Inside a small greased robot gearbox, this compound gear turns on a fixed 2 mm steel pin and links two gears on a parallel shaft 12 mm away, both of module 0.5. Heights are from its lower thrust face, which is 0.1 above the case: it drives a 36-tooth gear that lies from 0 to 3.6, and is driven at 4:3 by a 21-tooth pinion that starts at 4.1, below a wheel that begins at 7.2 and reaches within 2.7 mm of the pin's axis. The next gear on the pin bears on it from 6.6, the motor's pinion starts 7.8 mm from the pin's axis at the same height as the upper mesh, the driven shaft turns at a third of its speed and stalls at 0.078 N m, and 10,000 are wanted a year.

The two ratios fix the teeth: 12 for the 36-tooth gear, and 28 for the 21-tooth pinion. Acetal, moulded in one piece, carries the torque between them without a joint.

The pair of 21 and 28 would by itself run at 12.25 mm. Both gears are shifted to run at 12, which also brings this wheel's tip radius down to 7.3 mm. It then passes the motor's pinion with 0.5 to spare.

The small teeth fill the first 4.3 mm of height, so they cover the whole 3.6 mm face that they drive. At stall they carry 0.078 / 0.009 = 8.7 N, about 19 MPa at the root with a form factor of 0.25. They are shifted outward, which thickens their roots. The wheel is 2 mm thick and starts 0.7 above the driven gear.

A hub of 7 mm, 0.2 high, is the upper thrust face. The 2.1 mm bore leaves 0.1 mm of play on the pin for grease.

CAD program (build123d, mm):

```python
"""Third gear. Z = 0 is the gearbox's seam, 8 above the lower thrust face."""

import math
from build123d import *

PIN_D = 2
GEAR_PLAY = 0.1
DRAFT = 1
MODULE, PRESSURE, BACKLASH, TOOTH_ROOT_R = 0.5, 20, 0.06, 0.17
Z_SMALL = 12
SHIFT = 0.3
Z_THIRD = 28
THIRD_SHIFT = -0.35
FLOOR_Z = -8  # where output gear and third gear begin
THIRD_FROM = -3.7
THIRD_TO = -1.7
THIRD_TOP = -1.5
THIRD_HUB = 7


def polar(r, degrees):
    return r * math.cos(math.radians(degrees)), r * math.sin(math.radians(degrees))


def lean(height, degrees=DRAFT):
    return height * math.tan(math.radians(degrees))


def turned(*points):
    """A half section (r, z) in the XZ plane, to revolve about Z."""
    with BuildSketch(Plane.XZ) as section:
        Polygon(*points, align=None)
    return section.sketch


def cone(d, z0, z1, degrees=DRAFT / 2):
    """The half section of a boss or cored hole: d across at z0, narrowing toward z1."""
    return turned((0, z0), (d / 2, z0), (d / 2 - lean(abs(z1 - z0), degrees), z1), (0, z1))


def spur(teeth, shift=0.0, addendum=1.0):
    """An involute outline with a tooth on +X; below the base circle the flanks are radial, and they end in a fillet."""
    alpha = math.radians(PRESSURE)
    pitch = MODULE * teeth / 2
    base, tip, root = pitch * math.cos(alpha), pitch + MODULE * (addendum + shift), pitch - MODULE * (1.25 - shift)

    def half(r):
        a = math.acos(min(base / r, 1))
        return math.degrees((math.pi / 2 + 2 * shift * math.tan(alpha)) / teeth - BACKLASH / 2 / pitch + math.tan(alpha) - alpha - math.tan(a) + a)

    with BuildSketch() as outline:
        with BuildLine():
            for k in range(teeth):
                at = 360 * k / teeth
                for s in (-1, 1):
                    ThreePointArc(*[polar(r, at + s * half(r)) for r in (base, (base + tip) / 2, tip)])
                    Line(polar(root, at + s * half(base)), polar(base, at + s * half(base)))
                Line(polar(tip, at - half(tip)), polar(tip, at + half(tip)))
                Line(polar(root, at + half(base)), polar(root, at + 360 / teeth - half(base)))
        make_face()
        fillet([v for v in outline.vertices() if math.hypot(v.X, v.Y) < root + 0.01], TOOTH_ROOT_R)
    return outline.sketch


def teeth_at(z, teeth, shift=0.0, gap_first=False):
    """The outline at height z; gears on the pin turn a gap toward the output shaft."""
    return Pos(0, 0, z) * Rot(0, 0, 180 / teeth * gap_first) * spur(teeth, shift)


with BuildPart() as gear:
    extrude(teeth_at(FLOOR_Z, Z_SMALL, SHIFT, True), THIRD_FROM - FLOOR_Z)
    extrude(teeth_at(THIRD_FROM, Z_THIRD, THIRD_SHIFT, True), THIRD_TO - THIRD_FROM)
    revolve(cone(THIRD_HUB, THIRD_TO, THIRD_TOP, DRAFT), Axis.Z)
    Hole((PIN_D + GEAR_PLAY) / 2)

result = gear.part
```
